- Foot of a floor-standing welding robot; it carries the turning upper part and houses its cable loop. 300 a year, in welding dust.
- Datum: floor z = 0, turning axis, +y rearward; mm.
- Floor: four M16 on a 312 square; 10 mm pins at (160, 110), (−160, −110).
- Reducer hub: Ø160, face z = 197. Fifteen M10 from below, grouped about 90°, 210°, 330°: Ø128 at 0°, ±21°; Ø90 at ±17°. Pin Ø6 on Ø128 at 270°.
- Turning skirt above z = 199, wiped by a felt ring Ø314–334.
- Cable loop: radius 103–147, from z = 18; clamp M4 at (125, ±13).
- Shelf: M5 at radius 108, 16°/58°/100°, z = 171.
- Rear plane y = 177: panel M5 at x ±77, z 40/94/148, opening 136 × 102 centred at z = 95; stop block, 140 wide, M12 at x ±22, ±54, z = 176.
- Grease union M12 at x = 0, z = 9, rear.
- Earth screw M4 behind the panel, at (−61, 150), z = 110.
- Zero slot in the top, z = 197: 5 mm wide, radius 170–182 at 66°; a gauge plate lines it up with the skirt's slot.
- Loads: 2700 N m turning, 3060 N m tipping, 15 kN on the stop block.

The hub needs a stiff column in the middle, and the cables need a ring-shaped room round it. One iron sand casting gives both, and 300 a year pays for the pattern and cores.

The pedestal is 180 mm across at the top, with a wall of about 11 mm. Tipping gives 3060 N m / (π × 85² × 11 mm³) = 12 MPa, so stiffness and pouring set the wall, not strength. It is hollow from below, so that the M10 go up through a 20 mm roof. A recess 3 mm deep centres the hub.

The drum round the well has a 10 mm wall, and its rim carries the felt ring. The foot is 356 mm square and 27 mm thick, which leaves 22 mm outside the anchor centres.

Behind, one milled plane takes panel and stop block. The block lies in a pocket, whose walls help its four M12 against the sideways blow. Two drains run from the well at radius 150 out through the foot's edge, at z = 20: their 5 mm bore dips 0.5 mm under the well's floor, so that it empties. Drains through the drum's wall at z = 39, above the foot, would leave 18 mm of liquid round the cables. M6 × 8 set screws plug them, as a screw's head would overlap the edge's rounding. Walls have 1.2° of draft, and machined faces 3 mm of stock; on the rear plane the draft makes it 2.3 mm at the top and 5.8 mm at the bottom.

The part in build123d (millimetres):

```python
"""Base."""

import functools
import math
from collections import namedtuple
from build123d import *

DRAFT = 1.2       # degrees, on all castings
STOCK = 3         # on cast faces that are machined
LEAD_IN = 0.5     # chamfer at seats and spigots
PITCH = {3: 0.5, 4: 0.7, 5: 0.8, 6: 1.0, 8: 1.25, 10: 1.5, 12: 1.75, 32: 1.5}
TAP_DRILL = {3: 2.5, 4: 3.3, 5: 4.2, 6: 5.0, 8: 6.8, 10: 8.5, 12: 10.2, 32: 30.5}
CLEAR = {3: 3.4, 4: 4.5, 5: 5.5, 6: 6.6, 8: 9, 10: 11, 12: 13.5}
SLOPE = math.tan(math.radians(DRAFT))
ADD = Mode.ADD
CUT = Mode.SUBTRACT
APART = Mode.PRIVATE


def level(axis, at):
    return {"X": Plane.YZ.offset(at), "Y": Plane.XZ.offset(-at), "Z": Plane.XY.offset(at)}[axis]


def spot(axis, uv, at):
    return Vector({"X": (at, uv[0], uv[1]), "Y": (uv[0], at, uv[1]), "Z": (uv[0], uv[1], at)}[axis])


def way(axis, sign=1):
    return spot(axis, (0, 0), math.copysign(1, sign))


def polar(r, angle, centre=(0, 0)):
    return centre[0] + r * math.cos(math.radians(angle)), centre[1] + r * math.sin(math.radians(angle))


def tangents(circles):
    """The arcs (start, middle, end) of a band laid anticlockwise round circles (u, v, r); r < 0 is a hollow corner, 0 a sharp one."""
    normals = []
    for (u, v, r), (u2, v2, r2) in zip(circles, circles[1:] + circles[:1]):
        normals.append(math.degrees(math.atan2(v2 - v, u2 - u) - math.acos((r - r2) / math.hypot(u2 - u, v2 - v))))
    arcs = []
    for (u, v, r), a, b in zip(circles, normals[-1:] + normals, normals):
        sweep = (b - a) % 360 if r > 0 else -((a - b) % 360)
        arcs.append([polar(r, a + sweep * f, (u, v)) for f in (0, 0.5, 1)])
    return arcs


def outline(circles, grow=0):
    """The face inside that band."""
    if len(circles) == 1:
        return Face(Wire.make_circle(circles[0][2] + grow, Plane((*circles[0][:2], 0))))
    arcs, edges = tangents([(u, v, r + grow) for u, v, r in circles]), []
    for arc, after in zip(arcs, arcs[1:] + arcs[:1]):
        if math.dist(arc[0], arc[1]) > 1e-6:
            edges.append(Edge.make_three_point_arc(*arc))
        edges.append(Edge.make_line(arc[2], after[0]))
    return Face(Wire(edges))


def oblong(u0, u1, v0, v1, r=0):
    return [(u0 + r, v0 + r, r), (u1 - r, v0 + r, r), (u1 - r, v1 - r, r), (u0 + r, v1 - r, r)]


def corners(points):
    """Circles for an anticlockwise polygon of (u, v) or (u, v, corner radius)."""
    out = []
    for a, p, b in zip(points[-1:] + points, points, points[1:] + points[:1]):
        r = p[2] if len(p) > 2 else 0
        back, on = ((Vector(*q[:2]) - Vector(*p[:2])).normalized() for q in (a, b))
        c = Vector(*p[:2]) + (back + on) * (r / abs(on.cross(back).Z) if r else 0)
        out.append((c.X, c.Y, math.copysign(r, on.cross(back).Z)))
    return out


def prism(axis, circles, a, b, mode=ADD, grow=0):
    """An outline extruded from level a to level b."""
    return extrude(level(axis, a) * outline(circles, grow), abs(b - a), dir=way(axis, b - a), mode=mode)


def drafted(axis, circles, steps, mode=ADD):
    """An outline lofted through steps (level, how far it has grown there)."""
    return loft([level(axis, at) * outline(circles, grow) for at, grow in steps], ruled=True, mode=mode)


def parted(a, b, parting=0):
    """Steps from a to b that draw away from the parting."""
    return [(at, -SLOPE * abs(at - parting)) for at in ([a, parting, b] if a < parting < b else [a, b])]


def turned(axis, profile, centre=(0, 0), mode=ADD):
    """A profile of (radius, level) or (radius, level, corner radius), revolved."""
    if sum(p[0] * q[1] - q[0] * p[1] for p, q in zip(profile, profile[1:] + profile[:1])) < 0:
        profile = profile[::-1]
    origin, out = spot(axis, centre, 0), spot(axis, (0, 1), 0)
    section = Plane(origin, out, out.cross(way(axis))) * outline(corners(profile))
    return revolve(section, Axis(origin, way(axis)), mode=mode)


def rod(axis, d, a, b, spots=((0, 0),), mode=ADD):
    """Round bosses or holes from level a to level b."""
    return extrude([level(axis, a) * outline([(*p, d / 2)]) for p in spots], abs(b - a), dir=way(axis, b - a), mode=mode)


def rim(part, axis, at):
    """The edges of a part that lie at one level."""
    return [e for e in part.edges() if all(abs((e @ t).dot(way(axis)) - at) < 1e-3 for t in (0, 0.4, 1))]


Cut = namedtuple("Cut", "name kind axis spots d top end roll", defaults=[0])
CENTRE = [(0, 0)]
TAP_RUN_OUT = 3   # pitches drilled past a blind thread
POINT = math.tan(math.radians(20))   # length of a 140 degree drill point, to its radius


def cutters(c):
    """What a cut takes away."""
    if c.kind in ("face", "pocket"):
        return [prism(c.axis, c.spots, c.top, c.end, APART).rotate(Axis.X, c.roll)]
    down, r = math.copysign(1, c.end - c.top), c.d / 2
    profile = [(0, c.top), (r, c.top), (r, c.end), (0, c.end)]
    if c.kind == "tap":
        core, floor = TAP_DRILL[c.d] / 2, c.end + down * TAP_RUN_OUT * PITCH[c.d]
        profile[3:] = [(core, c.end), (core, floor), (0, floor + down * core * POINT)]
    if c.kind == "ream":
        profile[2:] = [(r, c.end + down), (0, c.end + down * (1 + r * POINT))]
    if c.kind in ("seat", "ream"):
        profile[1:2] = [(r + LEAD_IN, c.top), (r, c.top + down * LEAD_IN)]
    tool = turned(c.axis, profile, mode=APART).solid()
    return [tool.moved(Rot(c.roll, 0, 0) * Pos(spot(c.axis, p, 0))) for p in c.spots]


def machine(cuts):
    """Faces and bores first, then the holes."""
    for holes in (False, True):
        tools = [tool for c in cuts if (c.kind not in ("face", "pocket", "bore", "seat")) == holes for tool in cutters(c)]
        if tools:
            add(tools, mode=CUT)


def disc(d, centre=(0, 0)):
    return [(*centre, d / 2)]


def mirrored(spots):
    return [(u, side * v) for u, v in spots for side in (1, -1)]


ZERO_PIN = 5


def zero_slot(axis, floor, angle, top, end, length=7):
    """A slot for the gauge plate that sets the axis to zero: it runs from a round end about floor, by length, toward angle."""
    return Cut("zero slot", "pocket", axis, [(*floor, ZERO_PIN / 2), (*polar(length, angle, floor), ZERO_PIN / 2)], 0, top, end)


Cycloid = namedtuple("Cycloid", "flange_d flange spigot_d spigot body_d body hub_d face circle screw out_screw out_circles")
LARGE = Cycloid(222, 15, 190, 22, 186, 40, 160, 44, 206, 8, 10, (128, 90))    # axes 1 and 2
DOWEL, DOWEL_IN = 6, 8   # the pins that clock the links, and how deep they sit on each side
HUB_SEAT = 3      # depth of the recess that centres an output hub


def output_spots(unit, centre=(0, 0)):
    """Three groups of five, between the crank shafts."""
    rows = zip(unit.out_circles, ((-21, 0, 21), (-17, 17)))
    return [polar(d / 2, group + a, centre) for d, angles in rows for group in (90, 210, 330) for a in angles]


def dowel_spot(unit, centre=(0, 0)):
    return [polar(unit.out_circles[0] / 2, 270, centre)]


FOOT, FOOT_HEIGHT, FOOT_CORNER, ANCHOR_SQUARE, ANCHOR_D = 356, 27, 20, 312, 18
DRUM_R, DRUM_TOP, DRUM_WALL = 170, 197, 10
WELL_FLOOR, WELL_WALL = 18, (DRUM_R - DRUM_WALL, DRUM_R - DRUM_WALL - 4)      # the well round the pedestal: its outer wall at the floor and at the top
WELL_R = 125
FLOOR_CLAMP = 0
BAND_SCREWS = [(0, 13), (0, -13)]
SHELF_Z = 171
SHELF_ANGLE = 58
SHELF_POSTS = (-42, 0, 42)
SHELF_POST_R = 108
SHELF_SPOTS, SHELF_HOLES = ([polar(SHELF_POST_R, middle + a) for a in SHELF_POSTS] for middle in (SHELF_ANGLE, 0))
ZERO_1_R, ZERO_1_ANGLE = 172.5, 66
PEDESTAL_R, PEDESTAL_TOP, PEDESTAL_ROOF, PEDESTAL_EYE = 90, DRUM_TOP + HUB_SEAT, 177, 52
PANEL_Y, PANEL_HALF, PANEL_Z = 177, 85, (32, 156)   # connector panel behind the drum
PANEL_SPOTS = [(side * 77, z) for side in (1, -1) for z in (40, 94, 148)]
STOP_FOOT, STOP_SPOTS = 70, [(x, 176) for x in (-54, -22, 22, 54)]     # the stop block of axis 1 lies in a pocket behind the drum
FOOT_DOWELS = [(160, 110), (-160, -110)]         # 10 H7 in the underside: the robot goes back to its place on the floor
HOSE_AT, HOSE_Y = (0, 9), PANEL_Y + 7            # the grease hose of reducer 1 ends behind the foot
BASE_EARTH, BASE_EARTH_Y = (-61, 110), 150       # earth screw behind the panel
DRAIN_Z, DRAIN_R = 20, 150       # the drains dip just under the well's floor, and reach in to this radius
ANCHOR_SPOTS = mirrored([(ANCHOR_SQUARE / 2,) * 2, (-ANCHOR_SQUARE / 2, ANCHOR_SQUARE / 2)])
BASE_CUTS = [
    Cut("foot", "face", "Z", oblong(-190, 190, -190, 190, 10), 0, -STOCK, 0),
    Cut("output screw seats", "sink", "Z", output_spots(LARGE), 17.5, PEDESTAL_ROOF - 6, PEDESTAL_ROOF),
    Cut("floor dowel holes", "ream", "Z", FOOT_DOWELS, 10, 0, 14),
    Cut("pedestal top", "face", "Z", disc(200), 0, PEDESTAL_TOP + STOCK, PEDESTAL_TOP),
    Cut("output hub seat", "seat", "Z", CENTRE, LARGE.hub_d, PEDESTAL_TOP, DRUM_TOP),
    Cut("output screw holes", "drill", "Z", output_spots(LARGE), CLEAR[LARGE.out_screw], DRUM_TOP, PEDESTAL_ROOF),
    Cut("dowel hole", "ream", "Z", dowel_spot(LARGE), DOWEL, DRUM_TOP, DRUM_TOP - DOWEL_IN - 1),
    Cut("shelf seats", "sink", "Z", SHELF_SPOTS, 20, SHELF_Z + STOCK, SHELF_Z),
    Cut("shelf threads", "tap", "Z", SHELF_SPOTS, 5, SHELF_Z, SHELF_Z - 9),
    zero_slot("Z", polar(ZERO_1_R, ZERO_1_ANGLE), ZERO_1_ANGLE, DRUM_TOP, DRUM_TOP - 6),
    Cut("anchor holes", "drill", "Z", ANCHOR_SPOTS, ANCHOR_D, 0, FOOT_HEIGHT),
    Cut("panel face", "face", "Y", oblong(-105, 105, FOOT_HEIGHT + 2, PANEL_Z[1] + 0.5, 10), 0, PANEL_Y + 8, PANEL_Y),
    Cut("stop pocket", "pocket", "Y", oblong(-STOP_FOOT - 0.2, STOP_FOOT + 0.2, 140, 215, 10), 0, PANEL_Y + 8, PANEL_Y),
    Cut("panel window", "pocket", "Y", oblong(-68, 68, 44, 146, 12), 0, PANEL_Y, PANEL_Y - 16),
    Cut("panel threads", "tap", "Y", PANEL_SPOTS, 5, PANEL_Y, PANEL_Y - 10),
    Cut("stop threads", "tap through", "Y", STOP_SPOTS, 12, PANEL_Y, PANEL_Y - 33),
    Cut("earth seat", "pocket", "Y", oblong(-67.5, -48, 100, 134, 6), 0, BASE_EARTH_Y + STOCK, BASE_EARTH_Y),
    Cut("earth thread", "tap", "Y", [BASE_EARTH], 4, BASE_EARTH_Y, BASE_EARTH_Y - 7),
    Cut("hose union thread", "tap through", "Y", [HOSE_AT], 12, HOSE_Y, HOSE_Y - 14),
    Cut("hose way", "drill", "Y", [HOSE_AT], TAP_DRILL[12], HOSE_Y - 14, PEDESTAL_R - 8),
]
DRAIN_CUTS = [cut for axis in "XY" for cut in (
    Cut("drain thread", "tap through", axis, [(0, DRAIN_Z)], 6, -FOOT / 2, 12 - FOOT / 2),      # for a set screw
    Cut("drain way", "drill", axis, [(0, DRAIN_Z)], TAP_DRILL[6], 12 - FOOT / 2, -DRAIN_R))]


def band_spots(angle):
    """The screws of a harness clamp that stands at that angle."""
    return [polar(along, angle + 90, polar(WELL_R, angle)) for _, along in BAND_SCREWS]


FLOOR_CUTS = [Cut("harness clamp threads", "tap", "Z", band_spots(FLOOR_CLAMP), 4, WELL_FLOOR, WELL_FLOOR - 8.5)]


@functools.cache
def base_form():
    top = DRUM_R - (DRUM_TOP - FOOT_HEIGHT) * SLOPE
    with BuildPart() as p:
        drafted("Z", oblong(-FOOT / 2, FOOT / 2, -FOOT / 2, FOOT / 2, FOOT_CORNER), parted(-STOCK, FOOT_HEIGHT, -STOCK))
        fillet(rim(p, "Z", FOOT_HEIGHT), 3)
        turned("Z", [(0, 20), (DRUM_R + 4, 20), (DRUM_R + 4, FOOT_HEIGHT), (DRUM_R, FOOT_HEIGHT, 3), (top, DRUM_TOP), (PEDESTAL_R, DRUM_TOP),
                     (PEDESTAL_R - 0.2, PEDESTAL_TOP + STOCK), (0, PEDESTAL_TOP + STOCK)])
        drafted("Z", oblong(-PANEL_HALF - 7, PANEL_HALF + 7, 110, PANEL_Y + 6.5, 6), parted(-STOCK, DRUM_TOP, -STOCK))
    return p.part


@functools.cache
def base_well():
    low, high = WELL_WALL
    with BuildPart() as p:
        turned("Z", [(PEDESTAL_R + 4, WELL_FLOOR, 8), (low, WELL_FLOOR, 8), (high, DRUM_TOP), (high - 0.5, DRUM_TOP + 30), (PEDESTAL_R, DRUM_TOP + 30), (PEDESTAL_R, DRUM_TOP)])
        prism("Y", oblong(-70, 70, 42, 148, 12), 120, PANEL_Y - 12)
        prism("Y", oblong(-80, -55, 104, 128, 4), BASE_EARTH_Y - 13, BASE_EARTH_Y + STOCK, CUT)
        for angle, at in zip(SHELF_POSTS, SHELF_SPOTS):
            prism("Z", [(*polar(PEDESTAL_R - 4, SHELF_ANGLE + angle), 6), (*at, 6)], SHELF_Z - 15, SHELF_Z - 3, CUT)
        rod("Z", 14, SHELF_Z - 17, SHELF_Z + STOCK, SHELF_SPOTS, CUT)
    return p.part


@functools.cache
def base_pedestal():
    """The hollow through which the reducer's output screws go in"""
    return turned("Z", [(0, -33), (PEDESTAL_R - 7, -33), (PEDESTAL_R - 6, -STOCK), (PEDESTAL_R - 11, PEDESTAL_ROOF - 3, 4), (PEDESTAL_EYE / 2, PEDESTAL_ROOF - 3, 4),
                        (PEDESTAL_EYE / 2 - 1, PEDESTAL_TOP + STOCK + 1), (0, PEDESTAL_TOP + STOCK + 1)], mode=APART)


def base_room():
    return Compound([base_well(), base_pedestal()])


form = base_form()
room = base_room()
cuts = BASE_CUTS + DRAIN_CUTS + FLOOR_CUTS

with BuildPart() as p:
    add(form)
    add(room, mode=CUT)
    machine(cuts)

result = p.part
```
